- Compound gear, next to last in a servo's reduction train. It turns freely on a fixed 1.47 mm steel pin.
- Datum: lower end of the gear, on the pin's axis, z up. A faster gear below and a fixed face above limit it at z -0.1 and 7.6.
- Drives an acetal wheel 11.25 mm away: 33 teeth, module 0.5, shift -0.2, teeth 0.05 mm thicker than standard, z 0–4.5. Force at stall 35 N.
- Driven, on the opposite side, by an acetal pinion 9.0 mm away: 10 teeth, module 0.4, shift +0.4, z 4.1–7.5. Force 17 N.
- Pressure angle 20°. Above z 4.5 the driven wheel has a neck 7.2 mm across.
- About 140 rpm, greased; 100,000 a year.

The two centre distances settle the counts: 12 teeth at module 0.5 and 35 at module 0.4. The small teeth carry the highest force in the train, and both mates are acetal. Glass-filled nylon gives strength and an unlike pair, and moulding makes both sets of teeth together.

- The 12-tooth end is 4.9 mm long, which covers its mate's full face and lifts the large wheel 0.4 mm clear of it.
- Its teeth are thinned by 0.09 mm. The mate's extra 0.05 mm uses part of that, leaving 0.04 mm of backlash.
- The large wheel is 2.6 mm wide and 14.5 mm across, so it passes the neck with 0.4 mm to spare.
- A ring-shaped recess thins the wheel to a 1.4 mm web, which avoids a thick section that would sink. The gates lie sunk on this web.
- The bore is reamed to 1.5 mm, for 0.03 mm of play.

CAD program (CadQuery, mm):

```python
"""Third gear."""

from math import acos, cos, pi, radians, sin, tan
import cadquery as cq


class Stage:
    def __init__(self, module, pinion, wheel, shift, face, pinion_thinning, wheel_thinning):
        self.module = module
        self.pinion = pinion
        self.wheel = wheel
        self.shift = shift  # added to the pinion, taken from the wheel
        self.face = face
        self.pinion_thinning = pinion_thinning  # backlash, in modules
        self.wheel_thinning = wheel_thinning


STAGE_3 = Stage(0.4, 10, 35, 0.4, 2.6, 0, 0.1)  # second to third gear
STAGE_4 = Stage(0.5, 12, 33, 0.2, 4.5, 0.18, -0.1)  # third gear to output; the acetal teeth are thickened at the glass-filled pinion's expense
PRESSURE_ANGLE = 20
FACE_GAP = 0.4
THIRD_PINION_L = STAGE_4.face + FACE_GAP
THIRD_HUB_D, THIRD_RIM_D, WEB_T = 4.4, 10.4, 1.4
GEAR_BORE = 1.5
PIN_BEVEL = 0.15
INNER_R = 0.5


def coring(inner_d, outer_d, z0, z1):
    """A ring with rounded edges, which thins a wheel to its web."""
    profile = (
        cq.Sketch()
        .push([((inner_d + outer_d) / 4, (z0 + z1) / 2)])
        .rect((outer_d - inner_d) / 2, z1 - z0)
        .reset()
        .vertices()
        .fillet(INNER_R)
    )
    return cq.Workplane("XZ").placeSketch(profile).revolve(360, (0, 0, 0), (0, 1, 0))


def polar(r, angle):
    return r * cos(angle), r * sin(angle)


def gear_outline(module, teeth, shift, thinning=0.0):
    """Involute teeth with fully rounded roots. A tooth points along +x."""
    alpha, pitch = radians(PRESSURE_ANGLE), 2 * pi / teeth
    base = module * teeth / 2 * cos(alpha)
    tip = module * (teeth / 2 + 1 + shift)
    root = module * (teeth / 2 - 1.25 + shift)
    foot = max(base, root + 0.3 * module)
    radii = [foot + (tip - foot) * f for f in (0, 0.15, 0.4, 0.7, 1)]

    def half_angle(r):
        roll = acos(base / r)
        return (pi / 2 + 2 * shift * tan(alpha) - thinning) / teeth + tan(alpha) - alpha - tan(roll) + roll

    outline = cq.Workplane("XY")
    for k in range(teeth):
        middle = k * pitch
        rising = [polar(r, middle - half_angle(r)) for r in radii]
        falling = [polar(r, middle + half_angle(r)) for r in reversed(radii)]
        outline = (
            outline.spline(rising)
            .threePointArc(polar(tip, middle), falling[0])
            .spline(falling)
            .threePointArc(polar(root, middle + pitch / 2), polar(foot, middle + pitch - half_angle(foot)))
        )
    return outline.close()


def pinion_outline(stage):
    return gear_outline(stage.module, stage.pinion, stage.shift, stage.pinion_thinning)


def wheel_outline(stage):
    return gear_outline(stage.module, stage.wheel, -stage.shift, stage.wheel_thinning)


pinion = pinion_outline(STAGE_4).extrude(THIRD_PINION_L)
wheel = wheel_outline(STAGE_3).extrude(STAGE_3.face).translate((0, 0, THIRD_PINION_L))

result = (
    pinion.union(wheel)
    .cut(coring(THIRD_HUB_D, THIRD_RIM_D, THIRD_PINION_L + WEB_T, THIRD_PINION_L + 2 * STAGE_3.face))
    .faces("<Z")
    .workplane(origin=(0, 0, 0))
    .hole(GEAR_BORE)
    .edges(cq.selectors.NearestToPointSelector((0, 0, 0)))
    .chamfer(PIN_BEVEL)
)
```
